- Middle housing of a 400 W servo motor: holds the stator, joins the front flange to the rear bracket and carries heat forward.
- Datum: front joint face, z = 0, on the motor axis. Rear joint face at z = 36.
- Stator: steel ring 74.09 ±0.02 across, 22.05 long, front edge at z = 9.5. Potting 72.4 across stands ahead of it.
- Spigots, each 3.4 long with an O-ring: 72.99 in front, 73.99 at the rear.
- Four M3 tie screws pass through at radius 42.5, first at 31°, then every 90°.
- Two 2.5 dowels, 3 deep: front at (16.5, -36.8), rear at (-16.5, 36.8).
- M6 mounting screws with 10 mm heads pass outside, at radius 45 on the diagonals.
- Torque 3.82 N m. The housing may reach 90 °C; outside, oil and coolant.
- 20,000 a year.

The stator must stay gripped while the housing is hot, and both spigots must run true with it. Die-cast A380 conducts the heat and forms the lobed outline. One chucking then bores every register.

The stator bore is 74 M7, a grip of 0.07 to 0.14 mm. Heating the frame by about 150 K opens it by 0.24 mm, which leaves 0.10 mm of clearance at the tightest grip, and the ring drops in before it can take up the heat and seize. The 73 mm front bore leaves a 0.5 mm shoulder as its stop and clears the potting by 0.3 mm a side. An undercut behind the shoulder lets the steel seat flat.

The corners are relieved with a 7 mm radius, which clears the mounting screws' heads by about 0.3 mm. The tie holes are cored, not drilled: 4.6 mm at the ends and 3.7 at the waist, enough for M3. Their wall to the rear flats is about 1.2 mm, less 0.3 at the edge's chamfer. The other four lobes are cored too. Paint is masked off the joints. Two small blind holes stand in the top.

CAD program (build123d, mm):

```python
"""Frame."""

from functools import cache
from math import cos, radians, sin, tan
from build123d import *

STOCK = 0.5
WALL_DRAFT = 0.8
LEAD_IN = 0.5
EDGE = 0.3
FRAME_HALF = 40.4
RELIEF_INSET, RELIEF_R, CORNER_R = 14.4, 7, 2
SEAM = 0.3
TIE_R, TIE_ANGLE = 42.5, 31
COVER_SCREW_R, COVER_SCREW_ANGLE = 42, 90 - TIE_ANGLE
DOWEL_D = 2.5
DOWEL_DEPTH = 3.5
FRONT_DOWEL_XY = (16.5, -36.8)
REAR_DOWEL_XY = (-FRONT_DOWEL_XY[0], -FRONT_DOWEL_XY[1])
DOWEL_PRESS = 0.02
REAM_STOCK = 0.2
REAM_RUN_OUT = 0.6
FRAME_AT = 8
BRACKET_AT = 44
FRAME_LENGTH = BRACKET_AT - FRAME_AT
SOCKET_HOLE_D, SOCKET_HOLE_DEPTH, SOCKET_HOLE_SPAN, SOCKET_HOLE_AT = 1.6, 1.5, 17, 42.5
FRONT_BORE_D, REAR_BORE_D, FRAME_CORES_MEET = 73, 74, 14
SHOULDER_RELIEF_W, SHOULDER_RELIEF_DEPTH, SHOULDER_RELIEF_RAMP = 0.6, 0.3, 1.2  # undercut, so that the stack seats
TIE_CORE_D, LOBE_HOLE_D, PIN_DRAFT = 4.6, 5, 1.5  # cored holes along the lobes
STACK_AT = 17.5


def polar(r, angle):
    return r * cos(radians(angle)), r * sin(radians(angle))


def slope(angle, length):
    return length * tan(radians(angle))


def bolt_circle(r, count, first):
    return [polar(r, first + 360 * k / count) for k in range(count)]


TIE_HOLES = bolt_circle(TIE_R, 4, TIE_ANGLE)
COVER_HOLES = bolt_circle(COVER_SCREW_R, 4, COVER_SCREW_ANGLE)


def turned(points, rounds=()):
    """A section of (radius, z) corners, revolved about Z; rounds: (radius, corner, corner, ...)."""
    with BuildPart(mode=Mode.PRIVATE) as body:
        with BuildSketch(Plane.XZ) as section:
            with BuildLine():
                Polyline(*points, close=True)
            make_face()
            for radius, *corners in rounds:
                fillet([section.vertices().sort_by_distance((*points[k], 0))[0] for k in corners], radius)
        revolve(section.sketch, Axis.Z)
    return body.part


def blind_hole(d, depth, drill_d, drill_depth):
    """A hole down from z = 0: its thread or reamed part, and the drill's run-out and point under it."""
    steps = [(d / 2, -depth), (drill_d / 2, -depth)] if drill_d != d else []
    return turned([(0, 0), (d / 2, 0), *steps, (drill_d / 2, -drill_depth), (0, -drill_depth - slope(20, drill_d / 2))])


def dowel_hole(fit):
    return blind_hole(DOWEL_D + fit, DOWEL_DEPTH, DOWEL_D - REAM_STOCK, DOWEL_DEPTH + REAM_RUN_OUT)


def body_outline(half, corner_r=CORNER_R):
    """The housings' outline; a smaller one lies evenly inside the frame's."""
    less = FRAME_HALF - half
    with BuildSketch(mode=Mode.PRIVATE) as outline:
        Rectangle(2 * half, 2 * half)
        with GridLocations(2 * FRAME_HALF, 2 * FRAME_HALF, 2, 2):
            RectangleRounded(2 * (RELIEF_INSET + less), 2 * (RELIEF_INSET + less), RELIEF_R + less, mode=Mode.SUBTRACT)
        fillet([v for v in outline.vertices() if max(abs(v.X), abs(v.Y)) > half - 0.01], corner_r)
    return outline.sketch


@cache
def frame_casting():
    front_r, rear_r, end = FRONT_BORE_D / 2 - 0.25, REAR_BORE_D / 2 - 0.25, FRAME_LENGTH + STOCK
    with BuildPart() as casting:
        extrude(Pos(Z=-STOCK) * body_outline(FRAME_HALF), amount=end + STOCK, taper=WALL_DRAFT)
        chamfer(casting.edges().group_by(Axis.Z)[-1], SEAM + STOCK)
        add(turned([(0, -STOCK), (front_r, -STOCK), (front_r - 0.4, FRAME_CORES_MEET), (rear_r - 0.6, FRAME_CORES_MEET), (rear_r, end), (0, end)]), mode=Mode.SUBTRACT)
        for holes, d in ((TIE_HOLES, TIE_CORE_D), (COVER_HOLES, LOBE_HOLE_D)):
            waist = (d / 2 - slope(PIN_DRAFT, FRAME_LENGTH / 2), FRAME_LENGTH / 2)
            with Locations(*holes):
                add(turned([(0, -STOCK), (d / 2, -STOCK), waist, (d / 2, end), (0, end)]), mode=Mode.SUBTRACT)
    return casting.part


def stator_shoulder():
    """(radius, z) from the frame's front bore, through the undercut, to the stator's seat."""
    z, relief_r = STACK_AT - FRAME_AT, REAR_BORE_D / 2 + SHOULDER_RELIEF_DEPTH
    return [(FRONT_BORE_D / 2, z), (relief_r, z), (relief_r, z + SHOULDER_RELIEF_W), (REAR_BORE_D / 2, z + SHOULDER_RELIEF_W + SHOULDER_RELIEF_RAMP)]


front_r, rear_r = FRONT_BORE_D / 2, REAR_BORE_D / 2
with BuildPart() as frame:
    add(frame_casting())
    split(bisect_by=Plane.XY, keep=Keep.TOP)
    split(bisect_by=Plane.XY.offset(FRAME_LENGTH), keep=Keep.BOTTOM)
    # stator seat with its shoulder, and a lead-in for the O-ring at each end
    add(turned([(0, 0), (front_r + EDGE, 0), (front_r, LEAD_IN), *stator_shoulder(),
                (rear_r, FRAME_LENGTH - LEAD_IN), (rear_r + EDGE, FRAME_LENGTH), (0, FRAME_LENGTH)]), mode=Mode.SUBTRACT)
    with Locations(Location((*FRONT_DOWEL_XY, 0), (180, 0, 0)), Location((*REAR_DOWEL_XY, FRAME_LENGTH))):
        add(dowel_hole(-DOWEL_PRESS), mode=Mode.SUBTRACT)
    with Locations(Location((0, FRAME_HALF, SOCKET_HOLE_AT - FRAME_AT), (-90, 0, 0))), GridLocations(SOCKET_HOLE_SPAN, 0, 2, 1):
        add(blind_hole(SOCKET_HOLE_D, SOCKET_HOLE_DEPTH, SOCKET_HOLE_D, SOCKET_HOLE_DEPTH), mode=Mode.SUBTRACT)

result = frame.part
```
